- Guides the front of a sliding handle on a ground steel tube, and backs the tube when the handle is locked.
- Tube: 11.0 mm outside.
- Housing: aluminium ring with a 14.6 seat, 4.5 long. At one end is a lip with an 11.6 bore, at the other a steel body with a 14 bore.
- On one side a brass shoe, as long as the seat allows, must reach the tube. Measured from the axis, it is 10 wide at 8 and narrows inward by 15° a side. It sits in a pocket of the ring and can't turn.
- Locking pushes the shoe against the tube, and the tube against this part, with 300 N.
- The bush must not turn in its seat.
- Air, no lubricant on the tube, 200 °C bake.
- Quantity: 300 a year.

The part is both a slide bearing and the anvil of a clamp. PEEK runs dry on ground steel and stands the bake. It is turned and bored in one chucking, then the gap is milled while the bush is still on its stub.

It is 14.66 mm outside, 0.06 mm over its seat, so the open ring springs in and stays. Lip and body shut it in endways, with 0.1 mm to spare on its 4.4 mm length. The bore is 11.16 mm before fitting.

The gap is milled to the shoe's outline with 0.1 mm of play all round. As the ring springs into its seat, each end moves about 0.08 mm toward the shoe, which leaves 0.02 mm a side. Locking first takes up the 0.05 mm between tube and bore. On the 15° flanks that uses 0.05 x sin 15° = 0.013 mm, so the shoe still presses on the tube. In the bake the ends grow against the shoe with some 5 MPa, which PEEK bears. The shoe stands in it and keys the bush, so no pin is needed. About three quarters of the ring is left, including the whole side opposite the shoe. There the tube presses with 300/(11 x 4.4) = 6 MPa on average. A 0.3 mm chamfer helps the bush into its seat.

The model, in CadQuery:

```python
"""Lock bush."""

import math

import cadquery as cq

EDGE = 0.3
RING_T = 6
RING_RECESS = 0.5
RING_LIP = 1
RING_WEB = RING_T - RING_RECESS
BUSH_D, BUSH_TIGHT, BUSH_BORE, BUSH_PLAY = 14.6, 0.06, 11.16, 0.1  # the bore closes to 11.1 in its seat
BUSH_L = RING_WEB - RING_LIP - BUSH_PLAY
SHOE_W, SHOE_TOP, SHOE_TAPER, SHOE_ROUND, SHOE_PLAY = 10, 8, 15, 1.5, 0.1


def shoe(length, play):
    """A keystone: the shoe can't drop through the lock bush when the handle is off the tube."""
    wide = SHOE_W / 2
    narrow = wide - SHOE_TOP * math.tan(math.radians(SHOE_TAPER))
    return (
        cq.Workplane("XY")
        .polyline([(0, -narrow), (SHOE_TOP, -wide), (SHOE_TOP, wide), (0, narrow)])
        .close()
        .offset2D(play, "intersection")
        .extrude(length)
        .edges("|Z and >X")
        .fillet(SHOE_ROUND + play)
    )


bush = (
    cq.Workplane("XY")
    .circle((BUSH_D + BUSH_TIGHT) / 2)
    .extrude(BUSH_L)
    .faces("<Z")
    .edges()
    .chamfer(EDGE)
    .faces(">Z")
    .workplane()
    .hole(BUSH_BORE)
    .cut(shoe(BUSH_L, SHOE_PLAY))  # the shoe stands in this gap and keys the bush
)

result = bush
```
